Wherever two 40 mm square slotted profiles meet at a right angle in an equipment frame, this piece holds the corner. In each profile's centre slot lies a steel nut with two M8 threads 40 mm apart; the screws have 14 mm heads and are driven by a straight key, square to the face. The corner carries up to 45 N m and 150 N. The profiles are anodised, so the piece must also carry the protective earth from one nut to the other. Some corners are slackened and slid along their profile. 3,300 a year go into damp, dusty halls.

At 3,300 a year the section earns its own extrusion die. Each gusset is a 40 mm slice of a hollow triangle in 6063-T6, as wide as the profile, with 78 mm legs 5 mm thick and a sloping web of 4 mm.

Holes of 9 mm lie 20 and 60 mm from the corner, which leaves 8 mm between the inner screw's head and the other leg. The web would bar the key, so two windows of 28 x 16 mm are milled in it. Each lies in line with one screw on either leg and lets the 14 mm head pass.

Worked as a strut about 57 mm from the corner, the web carries 45 N m as 790 N. Beside a window 24 x 4 mm remains, which sees under 15 MPa even with the 150 N added. The piece is tumbled and left bare, because a coating would break the earth path.

The part in OpenSCAD (millimetres):

```openscad
// Gusset.

$fn = 96;
eps = 0.01;

PROFILE = 40;
M8_CLEAR = 9;
GUSSET_LEG = 78;
GUSSET_W = PROFILE;
GUSSET_T = 5;  // an M8 x 16 fills the slot nut and ends 1.2 off the floor
GUSSET_TIP = 5;  // height of the legs' ends
GUSSET_WEB = 4;  // sloping web
GUSSET_R = 2;  // inner corners
GUSSET_HOLES = [20, 60];
GUSSET_WINDOW = [28, 16];  // the screws and their key pass through

function unit(v) = v / norm(v);
function xy(corner) = [corner[0], corner[1]];

// A convex face through [x, y, radius] corners.
module rounded(corners) {
    n = len(corners);
    hull()
        for (i = [0 : n - 1]) {
            p = xy(corners[i]);
            r = corners[i][2];
            u = unit(xy(corners[(i + n - 1) % n]) - p);
            v = unit(xy(corners[(i + 1) % n]) - p);
            translate(p + (u + v) * r / abs(cross(u, v)))
                circle(r);
        }
}

module gusset_section() {
    inner = GUSSET_LEG + GUSSET_TIP - GUSSET_WEB * sqrt(2) - GUSSET_T;
    difference() {
        rounded([
            [0, 0, 1],
            [GUSSET_LEG, 0, 0.5],
            [GUSSET_LEG, GUSSET_TIP, 2],
            [GUSSET_TIP, GUSSET_LEG, 2],
            [0, GUSSET_LEG, 0.5]
        ]);
        rounded([
            [GUSSET_T, GUSSET_T, GUSSET_R],
            [inner, GUSSET_T, 0.5],
            [GUSSET_T, inner, 0.5]
        ]);
    }
}

module slot(size) {
    hull()
        for (side = [-1, 1])
            translate([side * (size[0] - size[1]) / 2, 0])
                circle(d = size[1]);
}

GUSSET_SLOPE_AT = (GUSSET_LEG + GUSSET_TIP) / sqrt(2);  // from the corner to the sloping face
GUSSET_WINDOW_AT = (GUSSET_HOLES[1] - GUSSET_HOLES[0]) / sqrt(2);
GUSSET_WINDOW_DEEP = GUSSET_WEB + 0.3;

module gusset() {
    difference() {
        linear_extrude(GUSSET_W, center = true)
            gusset_section();

        // windows in the sloping web
        rotate([90, 0, 135])
            for (x = [-GUSSET_WINDOW_AT, GUSSET_WINDOW_AT])
                translate([x, 0, GUSSET_SLOPE_AT - GUSSET_WINDOW_DEEP])
                    linear_extrude(GUSSET_WINDOW_DEEP + eps)
                        slot(GUSSET_WINDOW);

        // screw holes in both legs
        for (h = GUSSET_HOLES) {
            translate([h, -eps, 0])
                rotate([-90, 0, 0])
                    cylinder(h = GUSSET_T + 1 + eps, d = M8_CLEAR);
            translate([-eps, h, 0])
                rotate([0, 90, 0])
                    cylinder(h = GUSSET_T + 1 + eps, d = M8_CLEAR);
        }
    }
}

gusset();
```
